The flat lid of a small automated vehicle is screwed down near the corners of a thin steel shell, and the end walls are too thin to take a screw. This part takes one of those screws.

Datum: the wall's inner face at its top edge, on the screw's centre line.
- Wall: 1.5 mm steel, painted after assembly.
- Lid: 3 mm thick, lying on the top edge.
- Screw: M6 x 10 from above, 13.5 mm in from the wall.
- The wall is straight for 50 mm toward the corner; on the other side a housing may begin at 64 mm.
- A light strip lies behind the wall from 11 mm below the edge.
- Load: the screw's clamping force and a share of the 3 kg lid.
- 600 a year, indoors.

A flat strip level with the wall's top edge lets the lid lie directly on it. The screw then clamps lid and strip together and hardly loads the joint to the wall.

I laser it from 3 mm S235, which can be welded inside the shell and painted with it. Three millimetres would hold only three turns of M6, so the hole is 8.7 mm, for a clinch nut with a body 4 mm high. The screw's remaining 7 mm pass strip and nut and end flush, 4 mm above the light strip.

The strip is 70 mm long, which keeps it within the straight wall and clear of the housing. At 26 mm wide it leaves 12.5 mm inboard of the hole's centre. The two inner corners are rounded to 5 mm, since hands reach past them.

The model, in FreeCAD:

```python
"""End rim."""

import FreeCAD as App
import Part
from FreeCAD import Vector

SHELL_T = 1.5
COVER_SCREW_IN = 15
RIM_W = 26
RIM_T = 3
END_RIM_L = 70
RIM_HOLE = 8.7
length = END_RIM_L
screws = (0,)

strip = Part.makeBox(length, RIM_W, RIM_T, Vector(-length / 2, -RIM_W, -RIM_T))
corners = [
    e for e in strip.Edges
    if e.BoundBox.ZLength > RIM_T / 2 and e.CenterOfMass.y < -RIM_W / 2
]
strip = strip.makeFillet(5, corners)
for x in screws:
    hole = Part.makeCylinder(
        RIM_HOLE / 2, RIM_T + 2, Vector(x, SHELL_T - COVER_SCREW_IN, -RIM_T - 1)
    )
    strip = strip.cut(hole)

result = strip
Part.show(result)
```
